We need the blade for those rotors of a spraying drone that turn anticlockwise, seen from above. Two blades make a rotor; 16,000 a year of this hand.

Datum: the blade's pivot, at mid-thickness of its root. The rotor's axis is 50 mm inboard.
- The pivot is a steel bush, 11.95 mm across.
- The root lies between slip washers 30 mm across, with 15 mm for it once a spring washer has taken up the play.
- The hub's yoke begins 30 mm inboard of the pivot. The blade must fold at least 90° either way past it.
- Neighbouring rotors limit the tip to 715 mm from the rotor's axis.

A rotor lifts 441 N at 2,500 rpm, its top speed, and hovers at about 2,000. The blade must not flutter or go soft in wet heat and strong sun.

Wet heat rules out nylon, which takes up water and loses stiffness. PPS with 40% glass takes up almost none.

The tip is at 698.5 mm. The chord grows to 104 mm at 200 mm from the pivot and narrows to 19 mm at the tip, while the pitch falls from 20° to 7°. A thick nose and a thin tail keep the mass near the lift, which works against flutter; a spin test must prove it.

I estimate 275 g, so the pull is 0.275 × 262² × 0.29 = 5.5 kN. The neck, 49 by 6.2 mm, has about 245 mm²: 22 MPa. At the eye's edge I estimate 75 MPa. The blade also rises up to 40 mm outward, so its pull counters much of the bending from lift.

The root is 40 mm wide and 15 mm thick, too thick to mould solid. Grooves from both faces leave a 3 mm web. They run round the eye along the pull, so they cut no load path. Its rounded tail ends 22 mm behind the pivot, clear of the yoke.

The model, in CadQuery:

```python
"""Anticlockwise blade."""

from math import copysign, cos, radians, sin, sqrt, tan
import cadquery as cq

BLADE_BOLT = 50
ROOT_T = 15
ROOT_D = 40
PROP_D = 1397
BLADE = [(26, ROOT_D / 2, ROOT_D, 12, 0, 0, 0.8), (48, 22, 49, 6.2, 10, 0.8, 0.5), (85, 30, 72, 6.3, 20, 3, 0.9), (135, 41, 102, 6.6, 20, 7, 2.6), (200, 41, 104, 6.6, 16, 11, 3.2), (300, 37, 91, 6.4, 13, 18, 3.2),
         (400, 33, 76, 5.9, 10, 25, 3.2), (500, 28, 61, 5.1, 9, 32, 3.2), (590, 23, 46, 4, 8, 39, 3.2), (628, 15, 36, 3, 7, 40, 3), (PROP_D / 2 - BLADE_BOLT, -4, 19, 2, 7, 36, 2)]


def outline(corners):
    """A sketch through corners (u, v, radius)."""
    sketch = cq.Sketch().polygon([c[:2] for c in [*corners, corners[0]]])
    for u, v, radius in corners:
        sketch = sketch.reset().vertices(cq.NearestToPointSelector((u, v, 0))).fillet(radius)
    return sketch.reset()


def rect(u0, u1, v0, v1, radius=0):
    return [(u0, v0, radius), (u1, v0, radius), (u1, v1, radius), (u0, v1, radius)]


def inset(corners, distance):
    """The anticlockwise outline moved inwards, its rounded corners keeping their centres."""
    moved = []
    for before, (u, v, radius), after in zip([corners[-1], *corners[:-1]], corners, [*corners[1:], corners[0]]):
        a = cq.Vector(u - before[0], v - before[1], 0).normalized()
        b = cq.Vector(after[0] - u, after[1] - v, 0).normalized()
        turn = a.cross(b).z
        shift = (b - a) * (distance / turn)
        moved.append((u + shift.x, v + shift.y, radius - copysign(distance, turn)))
    return moved


def prism(corners, start, end, draft):
    """A solid on an outline from start up to end, narrowing by the draft."""
    height = end - start
    far = outline(inset(corners, height * tan(radians(draft))))
    return (
        cq.Workplane("XY", origin=(0, 0, start))
        .placeSketch(outline(corners), far.moved(cq.Location((0, 0, height))))
        .loft(ruled=True)
    )


CHORD_STEPS, BLADE_EDGE = (0, 0.04, 0.12, 0.25, 0.45, 0.65, 0.85, 1), 0.8


def aerofoil(row, side):
    """Points from the leading to the trailing edge, on the back (side 1), the face (-1) or the camber line (0)."""
    span, lead, chord, thick, pitch, rise, taper = row
    camber = 0.04 * chord * min(1, (span - BLADE[0][0]) / 80)
    fullness = lambda f: sqrt(f) * (1 - f) ** taper
    points = []
    for f in CHORD_STEPS:
        u, v = lead - f * chord, 4 * camber * f * (1 - f) + side * (BLADE_EDGE + (thick - BLADE_EDGE) * fullness(f) / fullness(1 / (1 + 2 * taper))) / 2
        points.append(cq.Vector(span, u * cos(radians(pitch)) - v * sin(radians(pitch)), rise + u * sin(radians(pitch)) + v * cos(radians(pitch))))
    return points


def chord_spline(points):
    return cq.Edge.makeSpline(points, parameters=[sqrt(f) for f in CHORD_STEPS])


BUSH_D, ROOT_WEB, ROOT_TAIL = 12, 3, 22
ROOT_GROOVES = [[(42, 15.2, 0.9), (-17.2, 15.2, 13.4), (-17.2, -15.2, 13.4), (37, -15.2, 0.9), (37, -11.5, 0.9), (-11.3, -11.5, 11.2), (-11.3, 11.5, 11.2), (42, 11.5, 0.9)],
                *[rect(x, 46, y - 1, y + 1, 0.9) for x, y in ((4.4, -6.6), (8.3, 0), (4.4, 6.6))]]


def make_anticlockwise_blade():
    """Origin at its pivot, span along x. The neck runs out of the root at its full width, but thinner; the grooves that core the root follow the pull round the eye, so that they cut no load path."""
    sections = []
    for row in BLADE:
        back, face = aerofoil(row, 1), aerofoil(row, -1)
        sections.append(cq.Wire.assembleEdges([chord_spline(back), cq.Edge.makeLine(back[-1], face[-1]), chord_spline(face), cq.Edge.makeLine(face[0], back[0])]))
    neck = cq.Workplane(obj=cq.Solid.makeLoft(sections[:2]))
    blade = neck.union(cq.Workplane(obj=cq.Solid.makeLoft(sections[1:])))

    root_end = BLADE[0][0] + 3
    root = [(root_end, ROOT_D / 2 + 1, 2), (-ROOT_TAIL, ROOT_D / 2, 18), (-ROOT_TAIL, -ROOT_D / 2, 18), (root_end, -ROOT_D / 2 - 1, 2)]
    half = prism(root, 0, ROOT_T / 2, 2).edges(">Z").fillet(1)
    blade = blade.union(half.union(half.mirror("XY")))

    eye_r = (BUSH_D + 0.2) / 2
    eye = cq.Solid.makeCone(eye_r, eye_r - ROOT_T / 2 * tan(radians(0.5)), ROOT_T / 2, cq.Vector(0, 0, -ROOT_T / 2), cq.Vector(0, 0, 1))
    cores = [cq.Workplane(obj=eye)] + [prism(groove, -ROOT_T / 2, -ROOT_WEB / 2, 2) for groove in ROOT_GROOVES]
    for core in cores:
        blade = blade.cut(core).cut(core.mirror("XY"))
    return blade


result = make_anticlockwise_blade()
```
